A 5 kg screen console in a plastic case has to be carried from behind by a tilting clamp below its right-hand end, and must not give way under 20 N m about the left-to-right tilt axis. Taking the centre of the case's four rear M6 fixing points as origin, these lie at x ±105, y ±85 mm on a flat rear face that extends to x ±129 and from y −108 upward; the clamp's level top, 22 mm wide, is at y −133 with two M6 threads at x 109, 24 and 58 mm in front of that face, and the case's underside leaves 10 mm above it. It is used outdoors, carried by hand with the rest of the trolley, and built 400 times a year.

A rear plate and a shelf under the case make an L, so the cradle is one piece of 5052 sheet, cut by laser and folded once. This alloy takes the fold at an inside radius of 9 mm, and a coat of paint suits it outdoors.

The sheet is 6 mm thick, which fits the 10 mm over the clamp. The shelf is 64 mm wide. Under 20 N m its stress at the fold is 20,000 / (64 × 6² / 6) = 52 MPa. The clamp sits at one edge, so perhaps only half the width works: 104 MPa, still safe. At 4 mm that half would see 234 MPa, beyond the alloy's yield of about 190.

The rear plate is 240 × 202 mm, so the centre of each fixing hole is at least 15 mm from the edge. A window of 156 × 128 mm saves 0.32 kg. It is set to the left, which leaves the broader strip, 56 mm, on the side of the clamp. All six holes are 6.6 mm.

The part in CadQuery (millimetres):

```python
"""Cradle. x runs to the right, y up and z forward, from the middle of the case's rim: 75 above and 92 in front of the centre of the four fixing points."""

import cadquery as cq

CLEAR = {1.6: 1.8, 2: 2.4, 3: 3.4, 4: 4.5, 5: 5.5, 6: 6.6, 8: 9}  # clearance holes


def four(x, y, about=(0, 0)):
    return [(about[0] + i * x, about[1] + j * y) for i, j in ((-1, -1), (1, -1), (1, 1), (-1, 1))]


CLAMP_X = 210
CLAMP_T = 22
CLAMP_TOP = 69
CLAMP_BOLTS = (-6, 28)
CASE_X, CASE_UP, CASE_OUT = 112, 277, 40  # the middle of the case's rim: to the right from the same zero as CLAMP_X, then up and forward from the tilt axis
CASE_W = 288
CASE_DEPTH = 92
CRADLE_T, CRADLE_BEND_R, CRADLE_SCREWS = 6, 9, four(105, 85, (0, -75))
CRADLE_SHELF, CRADLE_BACK = CLAMP_TOP - CASE_UP + CRADLE_T / 2, -CASE_DEPTH - CRADLE_T / 2
CRADLE = [(CRADLE_SHELF, -18), (CRADLE_SHELF, CRADLE_BACK), (26, CRADLE_BACK)]
CRADLE_SIDES = (56, CLAMP_X + CLAMP_T - CASE_X)
CRADLE_FACE = [
    (CRADLE_SIDES[0], CRADLE_SHELF - CRADLE_T),
    (CRADLE_SIDES[1], CRADLE_SHELF - CRADLE_T),
    (CRADLE_SIDES[1], CRADLE[2][0]),
    (-CRADLE_SIDES[1], CRADLE[2][0]),
    (-CRADLE_SIDES[1], -176),
    (CRADLE_SIDES[0], -176),
]
CRADLE_WINDOW = four(78, 64, (-14, -75))


def bent_section(middle, thickness):
    """The section of a sheet that is folded square from a shelf up into a back, with its corners still sharp."""
    (shelf, front), (_, back), (top, _) = middle
    t = thickness / 2
    return [(shelf - t, front), (shelf - t, back - t), (top, back - t), (top, back + t), (shelf + t, back + t), (shelf + t, front)]


SHELF_BOLTS = [(CLAMP_X + CLAMP_T / 2 - CASE_X, -CASE_OUT - x) for x in CLAMP_BOLTS]

face = (
    cq.Workplane("XY")
    .polyline(CRADLE_FACE)
    .close()
    .extrude(-2 * CASE_DEPTH)
    .edges("|Z and (not <Y)")
    .fillet(10)
)
window = (
    cq.Workplane("XY")
    .polyline(CRADLE_WINDOW)
    .close()
    .extrude(-2 * CASE_DEPTH)
    .edges("|Z")
    .fillet(15)
)
screws = cq.Workplane("XY").pushPoints(CRADLE_SCREWS).circle(CLEAR[6] / 2).extrude(-2 * CASE_DEPTH)
shelf_bolts = (
    cq.Workplane("XZ", origin=(0, CRADLE_SHELF + CRADLE_T / 2, 0))
    .pushPoints(SHELF_BOLTS)
    .circle(CLEAR[6] / 2)
    .extrude(CRADLE_T)
)

cradle = (
    cq.Workplane("YZ")
    .polyline(bent_section(CRADLE, CRADLE_T))
    .close()
    .extrude(CASE_W / 2, both=True)
    .edges("<Y and <Z")
    .fillet(CRADLE_BEND_R + CRADLE_T)
    .edges(cq.selectors.NearestToPointSelector((0, CRADLE_SHELF + CRADLE_T / 2, CRADLE_BACK + CRADLE_T / 2)))
    .fillet(CRADLE_BEND_R)
    .intersect(face)
    .cut(window)
    .cut(screws)
    .cut(shelf_bolts)
)

result = cradle
```
